Inside the thigh cuff of a leg brace, pairs of M3 screws 34 mm apart come through from outside, and this part takes their ends and holds the cuff sheet in place. On one side of the leg the sheet slides on a key 45 × 6.4 mm, in a slot 6.9 mm wide, and must not lift off; on the other it is clamped fast, where four screws share 30 N·m in the sheet's plane, about 195 N each. Sliding pins of 5 mm diameter stand 0.5 mm proud of the sheet, 12.75 mm from the line of the screws. A 4 mm foam pad lies between this part and the thigh, so it must be thin and free of sharp corners. With four in each brace, the year's need is 600.

There is no room for loose nuts and washers against the thigh, so one thin strip spreads the load of both screws and carries their threads. It is laser-cut from 1 mm 5052-H32, which is soft enough for self-clinching M3 nuts, and tumbled to take off the edges.

Two holes, 34 mm apart, are for the nuts. They are 4.25 mm, +0.08 and −0, because a self-clinching M3 nut's shank may measure 4.22 mm: a hole of 4.2 mm would be 0.02 mm too small for it to enter. The strip is 18 mm wide, so it overlaps the 6.9 mm slot by 5.5 mm on each side and the sheet can't lift off. Its edge is 9 mm from the screws' line, and the pins' edges are at 10.25 mm, which leaves 1.25 mm for them to slide past.

At 50 mm it is longer than the 45 mm key and so bears on the key's whole length. The corners are rounded to 5 mm under the pad.

The part in FreeCAD (millimetres):

```python
"""Keeper."""

import FreeCAD as App
import Part
from FreeCAD import Vector

SIDES = (-1, 1)
CLINCH_HOLE = 4.25  # +0.08 -0, for self-clinching nuts M3
LUG_X = 17
KEEPER_T, KEEPER_L, KEEPER_W = 1, 50, 18  # the strip keeps the cuff sheet on its key, or on the leg's other side clamps it fast

piece = Part.makeBox(KEEPER_L, KEEPER_W, KEEPER_T, Vector(-KEEPER_L / 2, -KEEPER_W / 2, 0))
corners = [e for e in piece.Edges if e.BoundBox.ZLength > KEEPER_T / 2]
piece = piece.makeFillet(5, corners)

holes = [Part.makeCylinder(CLINCH_HOLE / 2, KEEPER_T + 2, Vector(s * LUG_X, 0, -1)) for s in SIDES]
piece = piece.cut(holes)

result = piece
Part.show(result)
```
